- 500,000 a year, for a shielded data jack used indoors.
- It closes the lower rear of the screen, presses a wire cap home and carries the cable's braid.
- Datum: middle of the jack's face; y rearward, z up, mm.
- Housing seats: 1.7 diameter at y 20.9, z -9.35, x ±6.1 to ±7.25, open below until the stubs are in, then staked. A housing lip behind the axis, z -8.5 to -10.85, ends at y 23.55.
- Cap: back at y 25.0 when home, flat to z -5.95, rounded beyond; 100 N over its last 2.2, from at most 50 N by hand.
- Upper shell: meets at z 0. Its springy legs hang at x ±7.8 and beyond, from y 33.4 at the seam and 34.8 at their tips back to 35.9, with hooks reaching in to x ±7.2 at z -8.5. Either shell may close first.
- Cable: 5.5 to 8.5, bound by a tie 2.5 wide. The upper shell's entry rim ends at y 35.9.
- Screen spring: touches the inner sides at x ±7.5, y 24.8.

Pressing the cap, catching the hooks and carrying the braid all call for stiff metal, so this is a nickel-plated zinc casting with 1.0 mm walls. A two-plate die is enough.

Its stubs and press ribs work as a lever: 100 N on the cap, 3.5 mm from the hinge, takes 35 N at a finger 10 mm from it, before friction.

Behind y 33.3 the body narrows to a 14 mm tail that fits between the upper shell's legs. Ridges on its sides end at z -8.4, 0.1 mm above the hook faces, and are caught by 0.46 mm. They are ramped in front, behind and at the seam, so the legs are pushed outward whichever shell leads.

The saddle is a cradle 6.5 mm wide with two ribs and an end flange. It leaves 2.6 mm for the tie. Nothing stands opposite it, so the tie can tighten on a 5.5 mm cable as well as on an 8.5 mm one.

The part in FreeCAD (millimetres):

```python
"""Lower shell, built roof upward; half a turn about y brings it to its place in the jack. Its narrower tail lies between the upper shell's legs."""

from math import radians, tan
import FreeCAD as App
import Part
from FreeCAD import Vector

DRAFT = 0.6
PLAY = 0.05
BODY_W = 17.0
COLLAR_TOP = 8.5
PIVOT_Y = 20.9
PIVOT_Z = 9.35
STUB_D = 1.5
STUB_X = 6.25
WALL = 1.0
SHELL_TOP = 11.0
KNUCKLE_R = 1.05
KNUCKLE_X = 8.3
SHELL_FRONT, ROOF_FRONT, CREASE_Y, STEP_Y, SHELL_END = 22.6, 23.8, 26.2, 33.3, 35.7
LEG_FRONT = 34.8
HOOK_Z = -8.5
TAIL_W, RIDGE_X, RIDGE_Y, RIDGE_RAMP = 14.0, 7.75, (34.0, 37.2), 1.3
PRESS_GAP, PRESS_T, PRESS_Z = 7.0, 1.4, 4.4
CABLE_D, SADDLE_W, TIE_W, FLANGE, RIB_R = 9.0, 6.5, 2.6, 0.6, 0.3
CAP_END = 25.0
SLOPE = tan(radians(DRAFT))
SEAM, CEILING = PLAY / 2, SHELL_TOP - WALL
LEG_BACK, TAIL_TOP = SHELL_END + 0.2, -HOOK_Z - 2 * PLAY
ORIGIN, X_AXIS, Y_AXIS, Z_AXIS = Vector(0, 0, 0), Vector(1, 0, 0), Vector(0, 1, 0), Vector(0, 0, 1)


def polygon(points):
    """A flat face through the points."""
    return Part.Face(Part.makePolygon(points + points[:1]))


def inset(points, i, distance):
    """The point within corner i that lies at the distance from both its sides."""
    corner = points[i]
    back = (points[i - 1] - corner).normalize()
    ahead = (points[(i + 1) % len(points)] - corner).normalize()
    return corner + (back + ahead) * (distance / back.cross(ahead).Length)


def outline(*corners):
    """A face through corners (y, z) or (y, z, radius)."""
    points = [Vector(0, c[0], c[1]) for c in corners]
    bends = []
    for i, c in enumerate(corners):
        corner = points[i]
        if len(c) < 3:
            bends.append([corner])
            continue
        radius = c[2]
        centre = inset(points, i, radius)
        back = (points[i - 1] - corner).normalize()
        ahead = (points[(i + 1) % len(points)] - corner).normalize()
        bends.append([
            corner + back * back.dot(centre - corner),
            centre + (corner - centre).normalize() * radius,
            corner + ahead * ahead.dot(centre - corner),
        ])
    edges = []
    for bend, following in zip(bends, bends[1:] + bends[:1]):
        if len(bend) == 3:
            edges.append(Part.Arc(*bend).toShape())
        edges.append(Part.LineSegment(bend[-1], following[0]).toShape())
    return Part.Face(Part.Wire(edges))


def drafted(profile, width, edge=0):
    """A side profile, as wide as given at the seam and narrowing toward the shell's roof."""
    reach = SHELL_TOP + 1
    wide, narrow = width / 2 + reach * SLOPE, width / 2 - reach * SLOPE
    taper = polygon([
        Vector(-wide, 0, -reach),
        Vector(wide, 0, -reach),
        Vector(narrow, 0, reach),
        Vector(-narrow, 0, reach),
    ]).extrude(Vector(0, 2 * SHELL_END, 0))
    body = profile.translated(Vector(-width, 0, 0)).extrude(Vector(2 * width, 0, 0)).common(taper)
    if edge:
        faces = sorted(body.Faces, key=lambda face: face.CenterOfMass.x)
        body = body.makeFillet(edge, faces[0].Edges + faces[-1].Edges)
    return body


def trough(rear_edge, rear_room):
    """What both shells share, roof upward: walls, knuckles with their stubs, and the ribs that press the cap close behind the pivot."""
    nose, chin, brow, press = PIVOT_Y - KNUCKLE_R, PIVOT_Z - KNUCKLE_R, PIVOT_Z + KNUCKLE_R, CAP_END + PLAY / 2
    side = outline((SHELL_FRONT + chin * SLOPE, SEAM), *rear_edge, (CREASE_Y, SHELL_TOP), (nose, brow - 0.1, 0.95), (nose, chin, 1.0), (SHELL_FRONT, chin))
    room = outline((0, -SHELL_TOP), *rear_room, (ROOF_FRONT, CEILING), (ROOF_FRONT, SHELL_TOP + 1), (0, SHELL_TOP + 1))
    rib = outline((press + 0.02, PRESS_Z, 0.4), (press + PRESS_T, PRESS_Z, 0.4), (press + PRESS_T + 0.1, CEILING), (press - 0.04, CEILING))

    def is_root(edge):
        """Whether an upright edge joins a rib to the side wall."""
        c = edge.CenterOfMass
        return abs(c.x) > PRESS_GAP and press - 0.2 < c.y < press + PRESS_T + 0.2 and PRESS_Z + 1 < c.z < CEILING - 1

    shell = drafted(side, BODY_W, edge=0.3).cut(drafted(room, BODY_W - 2 * WALL))
    shell = shell.fuse(drafted(rib, BODY_W - WALL).cut(drafted(room, PRESS_GAP)))
    shell = shell.makeFillet(0.3, [edge for edge in shell.Edges if is_root(edge)])
    for hand in (-1, 1):
        stub = Part.makeCylinder(
            STUB_D / 2,
            BODY_W / 2 - WALL / 2 - STUB_X,
            Vector(hand * STUB_X, PIVOT_Y, PIVOT_Z),
            Vector(hand, 0, 0),
        )
        # the knuckle lies a little below the side
        relief = Part.makeBox(
            BODY_W - KNUCKLE_X,
            SHELL_FRONT,
            SHELL_TOP,
            Vector(min(hand * KNUCKLE_X, hand * BODY_W), 0, 0),
        )
        shell = shell.fuse(stub).cut(relief)
    return shell


def saddle():
    """A ribbed cradle with nothing opposite it, so that the installer's tie draws the braid of any cable of 5.5 to 8.5 onto its ribs."""
    bore, back, tie_end = CABLE_D / 2, CABLE_D / 2 + WALL, LEG_BACK + TIE_W
    cradle = polygon([
        Vector(bore, SHELL_END - WALL / 2, 0),
        Vector(back, SHELL_END - WALL / 2, 0),
        Vector(back, tie_end, 0),
        Vector(back + FLANGE, tie_end, 0),
        Vector(back + FLANGE, tie_end + FLANGE, 0),
        Vector(bore, tie_end + FLANGE, 0),
    ]).revolve(ORIGIN, Y_AXIS, 360)
    for y in (LEG_BACK + TIE_W / 4, tie_end - TIE_W / 4):
        circle = Part.Circle(Vector(bore, y, 0), Z_AXIS, RIB_R).toShape()
        cradle = cradle.fuse(Part.Face(Part.Wire([circle])).revolve(ORIGIN, Y_AXIS, 360))
    return cradle.common(Part.makeBox(SADDLE_W, 2 * SHELL_END, SHELL_TOP, Vector(-SADDLE_W / 2, 0, 0)))


inner, top, root = STEP_Y - WALL, TAIL_TOP, TAIL_W / 2
edge = [(STEP_Y, SEAM, 0.5), (STEP_Y - 0.1, COLLAR_TOP), (STEP_Y - 0.5, SHELL_TOP, 0.6)]
room = [(inner, -SHELL_TOP), (inner - 0.3, CEILING, 0.4)]
tail = outline((inner + 0.3, SEAM), (SHELL_END, SEAM), (SHELL_END - top * SLOPE, top), (inner + 0.3, top))
tail_room = outline((inner - 0.5, 0), (SHELL_END - WALL, 0), (SHELL_END - WALL - top * SLOPE, top - WALL, 0.4), (inner - 0.5, top - WALL))

# ridges, under whose ends the hooks snap; ramped in front, behind and at the seam, so either shell may lead
ramp = polygon([
    Vector(root, RIDGE_Y[0], 0),
    Vector(RIDGE_X, RIDGE_Y[0], 0),
    Vector(RIDGE_X, RIDGE_Y[0], RIDGE_RAMP),
]).extrude(Vector(0, RIDGE_Y[1] - RIDGE_Y[0], 0))
foot = [
    Vector(root - WALL, RIDGE_Y[0], SEAM),
    Vector(root - 0.1, RIDGE_Y[0], SEAM),
    Vector(RIDGE_X, LEG_FRONT, SEAM),
    Vector(RIDGE_X, RIDGE_Y[1] - RIDGE_RAMP, SEAM),
    Vector(root, RIDGE_Y[1], SEAM),
    Vector(root - WALL, RIDGE_Y[1], SEAM),
]
rise = top - SEAM
crest = [inset(foot, i, rise * SLOPE) + Vector(0, 0, rise) for i in range(len(foot))]
flanks = [polygon([foot[i - 1], foot[i], crest[i], crest[i - 1]]) for i in range(len(foot))]
ridge = Part.Solid(Part.Shell([polygon(foot), polygon(crest)] + flanks))
if ridge.Volume < 0:
    ridge.reverse()
ridge = ridge.cut(ramp)
cable = Part.makeCylinder(CABLE_D / 2, SHELL_END - STEP_Y, Vector(0, SHELL_END, 0), Vector(0, -1, 0))

result = (
    trough(edge, room)
    .fuse(drafted(tail, TAIL_W))
    .fuse(ridge)
    .fuse(ridge.mirror(ORIGIN, X_AXIS))
    .cut(drafted(tail_room, TAIL_W - 2 * WALL))
    .fuse(saddle())
    .cut(cable)
    .removeSplitter()
)
Part.show(result)
```
